A robot gripper hangs from an aluminium top plate, and machine builders like to run one or two 6 mm air hoses of their own across it. We need something that keeps those hoses off the gripper's left end.

Take the M4 tapped hole in the plate as datum. The plate is 10 mm thick and lies flat on a tube, so nothing may come out below. The hoses cross from rear to front, 74 mm to the left of the hole and 22 mm above the plate, just past its end. Cap screw heads stand 6 mm high on the plate, the nearest 20 mm from the hole and others 74 mm away to the right.

Allow for a 5 N tug from the hoses as the arm moves. Coolant mist is normal. The hoses already have their fittings on when they are laid in. 1,000 a year.

A hose, a tapped hole and 5 N call for no more than a bent wire. I use 4 mm stainless 304, which takes the M4 thread directly and needs no coating against coolant.

The foot goes 8 mm into the 10 mm plate, so it stays clear of the tube. The thread runs on 8 mm above the plate, where a nut locks the arm in its direction. The wire rises, turns left with an 8 mm radius and ends in an eye of 16 mm clear width, enough for two 6 mm hoses. A small reverse bend centres the eye on the arm, 74 mm out and 22 mm up.

The eye wraps only 280°. The gap of about 8 mm lets a hose in sideways, fittings and all. The eye's underside is 10 mm above the plate, so it passes over the screw heads as the guide is screwed in.

The thread root is weakest: 5 N × 74 mm on a 3.1 mm core gives about 125 MPa, well under the yield of 304.

The part in CadQuery (millimetres):

```python
"""Hose guide. A wire arm that ends in an open eye."""

import math
import cadquery as cq


def polar(radius, angle, about=(0, 0)):
    return (about[0] + radius * math.cos(math.radians(angle)), about[1] + radius * math.sin(math.radians(angle)))


GUIDE_WIRE = 4
GUIDE_SUNK = 8
GUIDE_RISE = 22
GUIDE_REACH = 74
GUIDE_BEND = 8
GUIDE_EYE = 10
GUIDE_WRAP = 280
GUIDE_CRANK = math.degrees(math.acos(GUIDE_BEND / (GUIDE_BEND + GUIDE_EYE)))  # it centres the eye on the arm
GUIDE_ARM = GUIDE_REACH - (GUIDE_BEND + GUIDE_EYE) * math.sin(math.radians(GUIDE_CRANK))

bend = (-GUIDE_BEND, GUIDE_RISE - GUIDE_BEND)
crank, eye = (-GUIDE_ARM, GUIDE_RISE - GUIDE_BEND), (-GUIDE_REACH, GUIDE_RISE)
path = (
    cq.Workplane("XZ")
    .moveTo(0, -GUIDE_SUNK)
    .lineTo(0, GUIDE_RISE - GUIDE_BEND)
    .threePointArc(polar(GUIDE_BEND, 45, bend), (-GUIDE_BEND, GUIDE_RISE))
    .lineTo(-GUIDE_ARM, GUIDE_RISE)
    .threePointArc(*(polar(GUIDE_BEND, 90 + GUIDE_CRANK * k / 2, crank) for k in (1, 2)))
    .threePointArc(*(polar(GUIDE_EYE, GUIDE_CRANK - 90 - GUIDE_WRAP * k / 2, eye) for k in (1, 2)))
    .wire()
)
guide = cq.Workplane("XY").workplane(offset=-GUIDE_SUNK).circle(GUIDE_WIRE / 2).sweep(path)

result = guide
```
